An operator's keyboard rests on this sloping top of a fold-down tray, of which 24 are made a year. From the middle of the tray's front edge, at its underside, the tray's pan is 250 mm deep, with side walls whose inner faces stand at x = ±276 and whose tops rise at 16.5 degrees from z = 34 in front to 108 at the back, with corners of 16.5 mm radius. The keyboard, 344 x 120 mm, is centred 130 mm up the slope, has M4 threads underneath at x = ±85 and a lead that leaves it 110 mm to the left and 30 mm above its centre, and a hand may lean on it with 100 N.

One strip of sheet can close the tray's front, top and back: three faces, two folds, 552 mm wide so that it drops between the side walls and is welded there. The folds have an inside radius of 15, which with 1.5 mm sheet follows the walls' 16.5 corners and leaves no sharp edge under the wrists.

The slope is 261 mm long between the folds. 100 N in its middle bends it with 100 x 261 / 4 = 6.5 N m. Over a strip as wide as that, less the holes, 1.5 mm DC01 sees about 75 MPa and gives about 2.4 mm. 1 mm sheet would give over 8 mm, which one would feel when typing.

The laser cuts two 4.5 mm holes for the keyboard's screws and one of 20 for its lead and plug. The edges stop 3 mm above the underside, clear of the pan's floor. It is powder-coated with the pan.

The part in build123d (millimetres):

```python
"""Tray cover. The origin lies 390 mm behind the middle of the tray's front edge, level with its underside; y points to the back."""

import math
from collections import namedtuple
from build123d import *

SHEET = 1.5
CAP = "ISO4762"
SUNK = "ISO10642"
CLEARANCE = {3: 3.4, 4: 4.5, 5: 5.5, 6: 6.6, 8: 9, 10: 11, 12: 13.5}
CAP_HEAD = {3: 5.5, 4: 7, 5: 8.5, 6: 10, 8: 13, 10: 16}
LEAD_HOLE = 20
Screws = namedtuple("Screws", "kind m length grip seats sink hole", defaults=(0, 0))
UP, DOWN, LEFT, RIGHT, FRONT, BACK = (0, 0, 1), (0, 0, -1), (-1, 0, 0), (1, 0, 0), (0, -1, 0), (0, 1, 0)
ACROSS = {UP: RIGHT, DOWN: RIGHT, FRONT: RIGHT, BACK: LEFT, RIGHT: BACK, LEFT: FRONT}
ABOVE, BELOW = (Align.CENTER, Align.CENTER, Align.MIN), (Align.CENTER, Align.CENTER, Align.MAX)
HERE, CUT = Location(), Mode.SUBTRACT


def several(value):
    return value if isinstance(value, (list, tuple, range)) else [value]


def both(half, middle=0):
    return (middle - half, middle + half)


def seat(x, y, z, out=UP, along=None):
    """A place on a face, its z pointing out of that face."""
    return Location(Plane((x, y, z), along or ACROSS[out], out))


def grid(xs, ys, zs, out=UP, along=None):
    return [seat(x, y, z, out, along) for x in several(xs) for y in several(ys) for z in several(zs)]


def spread(frames, places):
    return [frame * place for frame in several(frames) for place in several(places)]


def boss(d, z0, z1, at=HERE, mode=Mode.ADD):
    with Locations(*spread(at, Pos(0, 0, z0))):
        Cylinder(d / 2, z1 - z0, align=ABOVE, mode=mode)


def bore(d, z0, z1, at=HERE):
    boss(d, z0, z1, at, CUT)


def clear(screws, at=HERE):
    """Clearance holes for a set of screws, counterbored or countersunk as their heads need."""
    seats, d = spread(at, screws.seats), screws.hole or CLEARANCE[screws.m]
    bore(d, -screws.grip, 0, seats)
    if screws.sink:
        bore(CAP_HEAD[screws.m] + 1, 0, screws.sink, seats)
    if screws.kind == SUNK:
        with Locations(*seats):
            Cone(d / 2, 1.12 * screws.m, 1.12 * screws.m - d / 2, align=BELOW, mode=CUT)


def fold_x(path, t, xs):
    """Bent sheet whose section, a path of (y, z), runs along x."""
    extrude(Plane.YZ.offset(xs[0]) * bent(path, t), xs[1] - xs[0], dir=RIGHT)


def outline(corners):
    """A polygon of (x, y) or (x, y, corner radius)."""
    if sum(a[0] * b[1] - b[0] * a[1] for a, b in zip(corners, [*corners[1:], corners[0]])) < 0:
        corners = corners[::-1]
    with BuildSketch() as shape:
        Polygon(*[corner[:2] for corner in corners], align=None)
        for x, y, radius in (corner for corner in corners if corner[2:] and corner[2]):
            fillet(shape.vertices().sort_by_distance((x, y, 0))[0], radius)
    return shape.sketch


def bent(path, t):
    """The section of sheet that lies on the left of a path. Bends have an inside radius of t, or a corner's third number."""
    points = [Vector(*corner[:2]) for corner in path]
    ways = [(b - a).normalized() for a, b in zip(points, points[1:])]
    near, far = [], []
    for corner, p, before, after in zip(path, points, [ways[0], *ways], [*ways, ways[-1]]):
        q = p + Vector(UP).cross(before + after) * (t / (1 + before.dot(after)))
        turn, r = before.cross(after).Z, corner[2] if corner[2:] else t
        radii = (0, 0) if abs(turn) < 1e-6 else (r + t, r) if turn > 0 else (r, r + t)
        near.append((p.X, p.Y, radii[0]))
        far.append((q.X, q.Y, radii[1]))
    return outline(near + far[::-1])


BEND = 2 * SHEET
TRAY_W, TRAY_FRONT, TRAY_BACK, TRAY_LOW, TRAY_SLOPE = 555, -390, -140, 34, 16.5
TRAY_HIGH = TRAY_LOW + (TRAY_BACK - TRAY_FRONT) * math.tan(math.radians(TRAY_SLOPE))
KEYBOARD = Pos(0, TRAY_FRONT, TRAY_LOW) * Rot(TRAY_SLOPE, 0, 0) * Pos(0, 130, 0)
KEYBOARD_SCREW_X = both(85)
KEYBOARD_SCREWS = Screws(CAP, 4, 8, SHEET, grid(KEYBOARD_SCREW_X, 0, -SHEET, DOWN), 80)
KEYBOARD_LEAD = Pos(-110, 30)

with BuildPart() as cover:
    fold_x([(TRAY_BACK, BEND), (TRAY_BACK, TRAY_HIGH, 15), (TRAY_FRONT, TRAY_LOW, 15), (TRAY_FRONT, BEND)], SHEET, both(TRAY_W / 2 - SHEET))
    clear(KEYBOARD_SCREWS, KEYBOARD)
    bore(LEAD_HOLE, -SHEET, 0, KEYBOARD * KEYBOARD_LEAD)

result = cover.part
```
